A wafer aligner needs 300 left rear deck plates a year. They cover the lift below the wafer.

In mm from the turntable's axis, x right and y rearward, heights from the wall tops:
- Cover from y 105 to the rear box at 187, and from x -112 to the sensor tower. Another plate adjoins on the tower's right.
- The tower lies on a line 14° right of straight back. Along it (u) and to its left (v): receiver u 116 to 166, v ±14; column u 166 to 174, v -14 to 21; deck rest, at height 0, u 116 to 166, v 20 to 28.
- A lamp hangs over the receiver, 52 up, and reaches out to v 26. The plate must come off with the tower standing. Only the tower's hood and the knob's cover are taken off first: the hood's left wall, at u 164 to 183 and v 30 to 31, ends 2.4 up, and the cover hides two of the plate's screws.
- M3 threads: (-101, 110), (0, 110), (-105.5, 174), (-3, 170.5), (-29, 155.5).
- A lift claw, 13 radially by 8, rises through the deck 147.5 from the axis, 30° left of straight back.
- A hand knob, 15 across, stands at (-16, 163). A cover 40 mm square lies over it on the deck.
- A jig needs 4.5 mm holes at (-57, 126) and (-69, 147).

A closed hole round the sensor tower would trap the plate under the lamp. So the plate reaches round only the front and left of the receiver and stays open on the right. With the hood and the knob's cover off, it is lifted a little and slides off to the left.

In front of the receiver it ends in a strip that narrows from 11 to 3 mm, 1 mm clear of the housing. On the left its edge lies on the tower's rest, over the full 8 mm width, as far as u 154. From there it steps out to v 28, past the column.

The claw's opening is 19 x 13 mm, which leaves 3 mm at its ends and 2.5 mm at its sides. The knob has a 20 mm hole, 2.5 mm clear all round. Five 3.4 mm holes take the screws; two more, of 4.5 mm, lie at (-57, 126) and (-69, 147).

It is laser-cut from 2 mm 5052-H32 and anodised. A flat plate needs no bending, and the thickness makes up for the missing flanges.

The part in FreeCAD (millimetres):

```python
"""Left rear deck."""

from math import cos, radians, sin

import FreeCAD as App
import Part
from FreeCAD import Vector

UP = Vector(0, 0, 1)
FAR = 400  # beyond every piece


def polar(radius, *angles):
    return [(radius * cos(radians(a)), radius * sin(radians(a))) for a in angles]


CLEARANCE = {3: 3.4, 4: 4.5}
WAFER_R = 150
HALF_W = 112
BOX_Y = 187
SHEET = 1.5
SEAM = 0.4
WINDOW_PLAY = 1
INNER_W = HALF_W - SHEET
LIFT_SLOT_W = 13
SIDE_POST_Y = 174
DECK_T = 2
DECK_SEAM_Y = 105
DECK_WINDOW_R = 1.5
CLAW_WINDOW_L = 19
JIG_HOLES, JIG_HOLE_D = [(-57, 126), (-69, 147)], CLEARANCE[4]
KNOB_ROOM = 20
KNOB_COVER_SCREWS = polar(15, 30, 210)
BAR = 10
BEAM_Y = 103.5
BEAM_SCREWS = [(-101, BEAM_Y + 6.5), (0, BEAM_Y + 6.5)]
DECK_SCREWS = [*BEAM_SCREWS, (-(INNER_W - BAR / 2), SIDE_POST_Y)]
CLAW_END = 154
LIFTER_ANGLE = 120
LIFT_ARM_IN = 141
LIFT = (-16, 163)
TOWER = App.Placement(Vector(), App.Rotation(UP, 76)) * App.Placement(Vector(WAFER_R, 0, 0), App.Rotation())
OPTICS_HALF = 14
RECEIVER_X = -34
CHEEK_Y = (20, 28)
OPENING_STEP_X = 4  # where the deck's opening widens, on the left


def slab(points, z0, z1):
    corners = [Vector(x, y, z0) for x, y in points]
    return Part.Face(Part.makePolygon([*corners, corners[0]])).extrude(UP * (z1 - z0))


def drill(places, d, depth):
    return [Part.makeCylinder(d / 2, depth, Vector(x, y, 0)) for x, y in places]


def window(x, length, width, depth, radius):
    """An opening with corners of this radius, centred at x on the x axis."""
    box = Part.makeBox(length, width, depth, Vector(x - length / 2, -width / 2, 0))
    return box.makeFillet(radius, [e for e in box.Edges if e.BoundBox.ZLength > depth / 2])


front_y, rear_y = DECK_SEAM_Y + SEAM / 2, BOX_Y - SEAM
deck = Part.makeBox(2 * HALF_W, rear_y - front_y, DECK_T, Vector(-HALF_W, front_y, 0))

# The right piece and the opening for the receiver and the column, in the tower's frame
front, right = RECEIVER_X - WINDOW_PLAY, -OPTICS_HALF + SEAM / 2
left, far_left = CHEEK_Y
parting = [(-FAR, right), (front, right), (front, left), (OPENING_STEP_X, left),
           (OPENING_STEP_X, far_left), (FAR, far_left), (FAR, -FAR), (-FAR, -FAR)]
tower_side = slab(parting, 0, DECK_T)
tower_side.Placement = TOWER
deck = deck.cut(tower_side)

claw_window = window((LIFT_ARM_IN + CLAW_END) / 2, CLAW_WINDOW_L, LIFT_SLOT_W, DECK_T, DECK_WINDOW_R)
claw_window.rotate(Vector(), UP, LIFTER_ANGLE)

knob_cover_screws = [(LIFT[0] + x, LIFT[1] + y) for x, y in KNOB_COVER_SCREWS]
result = deck.cut([
    claw_window,
    *drill(JIG_HOLES, JIG_HOLE_D, DECK_T),
    *drill([LIFT], KNOB_ROOM, DECK_T),
    *drill(knob_cover_screws, CLEARANCE[3], DECK_T),
    *drill(DECK_SCREWS, CLEARANCE[3], DECK_T),
])
Part.show(result)
```
